- Lower arm of a palletizing robot, from shoulder to elbow. Datum: shoulder axis; x to the right from the arm's middle plane, z toward the elbow.
- Reducer output at x = −160: 140 mm spigot, twelve M16 screws on a 232 mm circle.
- A crank turns on the same axis, radius 152 mm, right of x = 95. Its journal runs in a 50 × 90 × 28 bearing in this arm, open at x = 90. The crank's own arm drives a rod that runs parallel to this arm, behind it; when the joint folds too far, the rod meets a damper on this arm's rear wall, at x = 46, z = 915; when it stretches too far, the upper arm's tail does.
- Elbow axis at z = 1,280. The upper arm's hub is 160 mm wide; its pivot has 80 mm seats and collars that grip at x = ±150.
- Frame cheeks stand at x = ±175. End stops sit on their inner faces, 180 mm or more from the shoulder axis. The left one catches the rear of the foot when the arm swings back too far. The arm swings past the right one, which is the crank's: it reaches in to x = 115 and out to 277 mm from the axis, its screw heads in to x = 99 and out to 228 mm.
- In a forward crash the front of the foot lands on two dampers, which press 140 kN together at a lever of 188 mm.
- A 23 mm cable conduit enters at the shoulder, runs up inside, leaves at the rear below the elbow and must be reachable halfway.
- Loads at the elbow, at rest: 5.7 kN across the arm, 26 kN along it, and 12 kN of balancer pull 265 mm to the left.
- 60 a year, indoors.

The arm has to carry bending both ways and hide a conduit, so it is a closed box, about 290 × 250 mm with 11 mm walls near the shoulder. At 60 a year a cored sand casting in ductile iron gives box, foot and fork in one piece; a weldment would need many plates and stress relief.

The weakest section of the box is at the 124 × 104 mm hand hole in the rear wall. The three loads together give less than 20 MPa there at rest, so stiffness rules and the hole is affordable. A forward crash brings 140 kN × 0.188 m = 26 kN m at the shoulder, or at most 21 kN across the elbow; that gives less than 60 MPa in the box, and ductile iron yields at 250 MPa or more. A second opening below the fork lets the conduit out.

The fork's ears stand 172 mm apart, 6 mm clear of the hub on each side, and are 64 mm thick. Both are bored to 80 mm in one pass, so that the pivot doesn't bind. The right side of the foot is cut back for the crank. The mould parts on the middle plane, and draft runs outward from there.

CAD program (CadQuery, mm):

```python
"""Lower arm."""

import math
import cadquery as cq

LOWER_ARM = 1280
DRAFT, STOCK = 1.5, 4  # sand castings: degrees, and machining allowance


def polar(radius, angle):
    return radius * math.cos(math.radians(angle)), radius * math.sin(math.radians(angle))


XY, YZ, XZ = cq.Plane.XY(), cq.Plane.YZ(), cq.Plane.XZ()
MIDDLE = ((0, 0),)
SIDES = (("left", -1), ("right", 1))
PITCH = {6: 1, 8: 1.25, 10: 1.5, 16: 2}  # thread pitches; those tapped here, M6 to M16, are coarse


def side(x, y=0, z=0, way=1):
    """A face that looks to the right, or to the left with way = -1."""
    return cq.Plane((x, y, z), (0, 1, 0), (way, 0, 0))


def rear(y, x=0, z=0):
    """A face that looks to the rear, toward -y; its own axes are x and z."""
    return cq.Plane((x, y, z), (1, 0, 0), (0, -1, 0))


def ring(d, count, start=0):
    return tuple(polar(d / 2, start + 360 * k / count) for k in range(count))


def grid(us, vs):
    return tuple((u, v) for u in us for v in vs)


def pair(half):
    return -half, half


def belt(*wheels):
    """The wire of a belt that runs anticlockwise round (u, v, radius); a negative radius is a hollow."""
    touches = []
    for (u0, v0, r0), (u1, v1, r1) in zip(wheels, wheels[1:] + wheels[:1]):
        turn = math.atan2(v1 - v0, u1 - u0) - math.acos((r0 - r1) / math.hypot(u1 - u0, v1 - v0))
        touches.append(math.degrees(turn))
    arcs = []
    for (u, v, r), start, end in zip(wheels, touches[-1:] + touches, touches):
        sweep_by = (end - start) % 360 if r >= 0 else -((start - end) % 360)
        arcs.append([cq.Vector(u, v) + cq.Vector(*polar(r, start + sweep_by * t)) for t in (0, 0.5, 1)])
    edges = [cq.Edge.makeThreePointArc(*arc) for arc, wheel in zip(arcs, wheels) if wheel[2]]
    lines = [cq.Edge.makeLine(a[2], b[0]) for a, b in zip(arcs, arcs[1:] + arcs[:1])]
    return cq.Wire.assembleEdges(edges + lines)


def rounded(*corners):
    """The wire round corners (u, v, radius), given anticlockwise."""
    wheels = []
    for before, (u, v, r), after in zip(corners[-1:] + corners, corners, corners[1:] + corners[:1]):
        a = cq.Vector(before[0] - u, before[1] - v).normalized()
        b = cq.Vector(after[0] - u, after[1] - v).normalized()
        centre = cq.Vector(u, v) + (a + b) * (r / abs(a.cross(b).z))
        wheels.append((centre.x, centre.y, math.copysign(r, b.cross(a).z)))
    return belt(*wheels)


def window(u, v, width, height, radius):
    """A rectangle with round corners about (u, v)."""
    return rounded(*[(u + a * width / 2, v + b * height / 2, radius) for a, b in ((-1, -1), (1, -1), (1, 1), (-1, 1))])


def placed(body, on):
    return cq.Workplane(obj=body.val().moved(cq.Location(on)))


def slab(wire, below, above, edge=0):
    """A cast body: the wire drawn with draft to both sides of the parting plane YZ, its outer edges rounded."""
    halves = []
    for way, depth in ((-1, below), (1, above)):
        if depth:
            half = cq.Workplane("XY").add(wire).toPending().extrude(depth, taper=DRAFT)
            if edge:
                half = half.faces(">Z").edges().fillet(edge)
            halves.append(half if way > 0 else half.mirror("XY"))
    return placed(halves[0].union(halves[1]) if halves[1:] else halves[0], YZ)


def prism(wire, start, end, on):
    """The wire extruded square to a plane, between two heights over it."""
    return placed(cq.Workplane("XY").add(wire).toPending().extrude(end - start).translate((0, 0, start)), on)


def turned(profile, on=XY):
    """The profile of (radius, height) revolved about a plane's normal."""
    section = cq.Workplane(cq.Plane(on.origin, on.xDir, -on.yDir))
    return section.polyline(profile).close().revolve(360, (0, 0), (0, 1))


def boss(d, below, above, on, edge=3):
    """A round cast boss or core print, drafted to both sides of the parting plane."""
    low, high = (d / 2 - depth * math.tan(math.radians(DRAFT)) for depth in (below, above))
    under = [(0, -below), (low - edge, -below), (low, edge - below)] if below else [(0, 0)]
    over = [(high, above - edge), (high - edge, above), (0, above)] if above else [(0, 0)]
    return turned([*under, (d / 2, 0), *over], on)


def cutter(section, face, spots):
    """A turned tool at each of the spots on a face."""
    tool = turned(section).val()
    return cq.Workplane(face).pushPoints(spots).eachpoint(lambda loc: tool.moved(loc), True)


def milled(face, d, depth):
    """The stock over a round face."""
    return cq.Workplane(face).circle(d / 2).extrude(depth)


def bore(face, d, depth, spots=MIDDLE, lead=0):
    r = d / 2
    mouth = [(r, -lead), (r + lead, 0)] if lead else [(r, 0)]
    return cutter([(0, -depth), (r, -depth), *mouth, (0, 0)], face, spots)


def tap(face, d, depth, spots=MIDDLE):
    r, floor, pitch = d / 2, -depth, PITCH[d]  # a tap drill goes two pitches deeper
    end = [(0, floor - 2 * pitch), (r - pitch / 2, floor - 2 * pitch), (r - pitch / 2, floor)]
    return cutter([*end, (r, floor), (r, 0), (0, 0)], face, spots)


EYE_BORE = 90
EYE_BEARING = 28
JOURNAL = 80
FORK_GAP = 86  # half the room between the fork's ears
SEAT_FIT = -0.03  # seats of outer rings are bored to N7
BRACKET_SCREWS = grid(pair(15), [0])  # foot of a cable bracket
FIXTURE = 8  # holes that hold a casting on the machine's table
LINE_STOCK = 0.5  # left in the two ears of a fork, which one pass of the boring bar then finishes in line


def fixture_cuts(half, spots, depth=110):
    """Fixture holes across a casting, drilled from both sides."""
    return {f"{hand} fixture": bore(side(way * half, way=way), FIXTURE, depth, tuple((y, way * z) for y, z in spots)) for hand, way in SIDES}


def fork_cuts(half, d, z=0):
    """The two ears of a fork, bored for the pivot shaft."""
    cuts = {}
    for hand, way in SIDES:
        face = side(way * half, 0, z, way)
        cuts[f"{hand} ear face"] = milled(face, d, STOCK + 1)
        cuts[f"{hand} ear"] = bore(face, JOURNAL - LINE_STOCK, half - FORK_GAP + 1, lead=1)
    cuts["ears"] = bore(side(-half, 0, z, -1), JOURNAL, 2 * half)
    return cuts


OUTPUT_FACE, OUTPUT_PILOT, OUTPUT_SCREWS = 160, 140, ring(232, 12, 15)  # where lower arm and crank meet their reducers
ELBOW_EAR, LOWER_WALL = 150, 11
LOWER_ROWS = ((190, 146, -52, 200, 34), (330, 146, -34, 214, 34), (500, 140, -20, 210, 34), (750, 132, -26, 182, 34),
              (950, 133, -54, 150, 32), (1110, 142, -80, 118, 26), (1280, 145, -82, 82, 16))
FOOT_GAP, FOOT_LUG = (-112, 46), 90  # x of the cable way through the foot, and of the face of the lug in which the crank bears
DAMPER_SEAT, LOWER_BRACKET, UPPER_BRACKET = rear(-66, 46, 915), rear(-56, -30, 292), rear(-88, 0, 1075)
HAND_HOLE = (615, 124, 104)  # place, width, height
LOWER_ARM_CUTS = {
    **fixture_cuts(153, ((-30, 185), (130, 150), (90, 420), (20, 1060))),
    "foot": milled(side(-OUTPUT_FACE, way=-1), 312, STOCK + 1),
    "foot pilot": bore(side(-OUTPUT_FACE, way=-1), OUTPUT_PILOT, 8, lead=1),
    "foot screws": tap(side(-OUTPUT_FACE, way=-1), 16, 30, OUTPUT_SCREWS),
    "lug": milled(side(FOOT_LUG), 144, STOCK + 1),
    "lug seat": bore(side(FOOT_LUG), EYE_BORE + SEAT_FIT, EYE_BEARING + 4, lead=1),
    "damper": tap(DAMPER_SEAT, 10, 18),
    "spare holes": tap(DAMPER_SEAT, 6, 12, grid([-56], pair(12))),
    "lower bracket": tap(LOWER_BRACKET, 6, 12, BRACKET_SCREWS),
    "upper bracket": tap(UPPER_BRACKET, 8, 14, grid(pair(62), [0])),
    **fork_cuts(ELBOW_EAR, 136, LOWER_ARM)}


def box_beam(rows, wall=0):
    """A smooth beam along z through rows; its front and rear faces have draft from the parting at x = 0."""
    sections = []
    for z, half, back, front, r in rows:
        x, y0, y1, r = half - wall, back + wall, front - wall, r - wall
        lean = x * math.tan(math.radians(DRAFT + 0.5))
        shape = rounded((0, y0, 0), (x, y0 + lean, r), (x, y1 - lean, r), (0, y1, 0), (-x, y1 - lean, r), (-x, y0 + lean, r))
        sections.append(shape.moved(cq.Location((0, 0, z))))
    return cq.Workplane(obj=cq.Solid.makeLoft(sections))


body = (
    box_beam(LOWER_ROWS)
    .union(slab(belt((0, 0, 165), (150, 215, 58), (0, 225, 58)), 152, FOOT_LUG - 4, 10))  # foot
    .cut(turned([(0, FOOT_LUG - 4), (232, FOOT_LUG - 4), (250, 100), (345, 152), (0, 152)], YZ))  # room for the crank
    .union(boss(310, OUTPUT_FACE + STOCK, 0, YZ))
    .union(boss(142, 0, FOOT_LUG + STOCK, YZ))
    .union(boss(178, 147, 147, side(0, 0, LOWER_ARM), 9))  # crown of the fork
    .union(boss(134, ELBOW_EAR + STOCK, ELBOW_EAR + STOCK, side(0, 0, LOWER_ARM)))
    .union(slab(window(-68, 915, 62, 56, 8), 36, 84, 3))  # pads for the damper and the cable brackets, with their prints
    .union(slab(window(-58, 292, 56, 32, 6), 64, 4, 3))
    .union(slab(window(-90, 1075, 56, 56, 8), 76, 76, 3))
    .union(slab(window(-2, 400, 40, 36, 12), OUTPUT_FACE, 0, 3))  # calibration lug; no higher than the foot, on which the casting lies to be milled
    .union(prism(window(0, HAND_HOLE[0], HAND_HOLE[1] + 28, HAND_HOLE[2] + 28, 63), 14, 27, XZ))  # rim of the hand hole
)

cores = (
    box_beam(LOWER_ROWS, LOWER_WALL)
    .intersect(cq.Workplane("XY", origin=(-160, -120, 235)).box(320, 360, 1112 - 235, centered=False))
    .cut(turned([(0, 72), (238, 72), (258, 89), (370, 150), (0, 150)], YZ))
    .union(slab(rounded((-230, -230, 20), (270, -230, 20), (270, 200, 20), (170, 200, 20), (185, 300, 20), (-10, 300, 20), (-18, 262, 16), (-230, 262, 20)),
                -FOOT_GAP[0], FOOT_GAP[1], 12))
    .union(slab(rounded((-170, 1150, 20), (40, 1150, 60), (200, 1105, 20), (200, 1440, 20), (-170, 1440, 20)), FORK_GAP, FORK_GAP, 12))  # fork
)
for z, wide, high in (HAND_HOLE, (1125, 84, 180)):  # hand hole and cable opening in the rear wall
    lean = wide / 2 * math.tan(math.radians(DRAFT))
    r = min(wide, high) / 2 - 3
    opening = rounded((0, z - high / 2, 0), (wide / 2, z - high / 2 + lean, r), (wide / 2, z + high / 2 - lean, r),
                      (0, z + high / 2, 0), (-wide / 2, z + high / 2 - lean, r), (-wide / 2, z - high / 2 + lean, r))
    cores = cores.union(prism(opening, -20, 140, XZ))
    cores = cores.union(slab(window(-155, z, 50, high + 20, 10), wide / 2 + 1, wide / 2 + 1))
cores = cores.union(slab(window(-36, HAND_HOLE[0], 44, 150, 4), 82, 82).cut(body))  # the rim is formed by the core too
for seat in (DAMPER_SEAT, LOWER_BRACKET, UPPER_BRACKET):  # cores form these seats, without draft
    cores = cores.union(body.intersect(prism(window(0, 0, 170, 64, 2), 0, 40, seat)))
cores = (
    cores
    .union(boss(128, 230, 0, YZ))
    .union(boss(84, 0, 160, YZ))
    .union(boss(76, 220, 220, side(0, 0, LOWER_ARM)))
)

piece = body.cut(cores)
for tool in LOWER_ARM_CUTS.values():
    piece = piece.cut(tool)

result = piece
```
